Customers plug our recliner drive into its adapter by this connector, and too many such plugs have shaken loose in the carton. 200,000 a year.

It has the two contacts of DIN 41529, bought as crimp pins. The round one is 1.5 mm thick, stands out 6 mm and sits 2 mm to one side of the centre. The flat one is 1.4 x 4.5 mm, stands out 7.5 mm and sits 1.5 mm to the other side. Both have tails 14 mm long behind the mating face. The tail of the round pin thickens to 2.2 mm, and that of the flat one has a 2 mm hole. They come crimped to a lead of 3.8 mm.

The adapter's socket has a latch with two cheeks, 11.9 mm apart and 1.5 mm thick. Each can hook over a round lug of 3.5 mm, 5.5 mm behind the mating face. The current is up to 3.5 A at 29 V. People will pull on the lead.

Pins, crimps and lead have to become one piece that survives a tug. Soft PVC, moulded over them, seals the crimps, grips the lead's jacket and costs no assembly. It flows through the hole in the flat pin and in front of the step on the round one, so neither can be drawn out.

The body is 26 mm long, 11.5 mm wide and 9 mm thick. That covers the 14 mm tails, leaves 12 mm round the lead and fits between the latch's cheeks with 0.2 mm a side. It parts along its middle, with 2 degrees of draft to both faces.

A lug of 3.5 mm stands out 2.4 mm on each side, past the 1.5 mm cheek, so the latch has its full thickness to hold. Six low ribs on each face give the fingers a grip, and the body narrows slightly toward the lead.

CAD program (CadQuery, mm):

```python
"""Supply plug."""

import cadquery as cq

LEAD_D = 3.8
TWO_PIN, PLUG_L, PLUG_LUG, LUG_D, LUG_H = (11.5, 9), 26, 20.5, 3.5, 2.4
ROUND_PIN, FLAT_PIN, PIN_Y, PIN_TAIL = (1.5, 6), (1.4, 4.5, 7.5), (2, -1.5), 14  # DIN 41529


def both_sides(half):
    """An outline from its half on one side of the sketch's first axis."""
    return half + [(u, -v) for u, v in reversed(half) if v]


def along_x(d, x0, x1):
    return cq.Workplane("YZ", origin=(x0, 0, 0)).circle(d / 2).extrude(x1 - x0)


def pivots(d, half_width):
    """A pin through a connector's two sides, along y."""
    r, end = d / 2, half_width + LUG_H
    profile = both_sides([(0, end), (r - 0.5, end - 0.05), (r, end - 0.5)])
    return cq.Workplane("XY").polyline(profile).close().revolve(360, (0, 0, 0), (0, 1, 0))


def two_pin_body(length, pin_x, pin_d):
    """The grip of a two-pin plug or socket; it reaches from the cable's entry toward -x."""
    width, t = TWO_PIN
    outline = both_sides([(0, width / 2 - 0.5), (-11, width / 2), (-length, width / 2)])
    plan = cq.Sketch().polygon(outline + outline[:1]).vertices("<X or >X").fillet(1.2)
    ribs = (
        cq.Workplane("XY", origin=(-6.5, 0, t / 2))
        .rarray(1.4, 1, 6, 1)
        .box(0.8, 6, 0.2, centered=(True, True, False))
    )
    return (
        cq.Workplane("XY")
        .placeSketch(plan)
        .extrude(t / 2, taper=2)
        .faces(">Z")
        .edges()
        .fillet(0.8)
        .union(ribs)
        .mirror("XY", union=True)
        .union(pivots(pin_d, width / 2).translate((-pin_x, 0, 0)))
    )


def make_round_pin():
    d, out = ROUND_PIN
    pin = along_x(d, -out, PIN_TAIL).faces("<X").edges().fillet(0.5)
    return pin.union(along_x(d + 0.7, 2, PIN_TAIL))


def make_flat_pin():
    t, width, out = FLAT_PIN
    return (
        cq.Workplane("XY", origin=((PIN_TAIL - out) / 2, 0, 0))
        .box(out + PIN_TAIL, t, width)
        .edges("|Y and <X")
        .fillet(1.5)
        .cut(cq.Workplane("XZ", origin=(4, 0, 0)).circle(1).extrude(t, both=True))
    )


def plug_insert(reach):
    """The two pins, crimped on their lead."""
    pins = along_x(LEAD_D, PIN_TAIL - PLUG_L, reach)
    for y, pin in zip(PIN_Y, (make_round_pin(), make_flat_pin())):
        pins = pins.union(pin.translate((-PLUG_L, y, 0)))
    return pins


result = two_pin_body(PLUG_L, PLUG_LUG, LUG_D).cut(plug_insert(1))
```
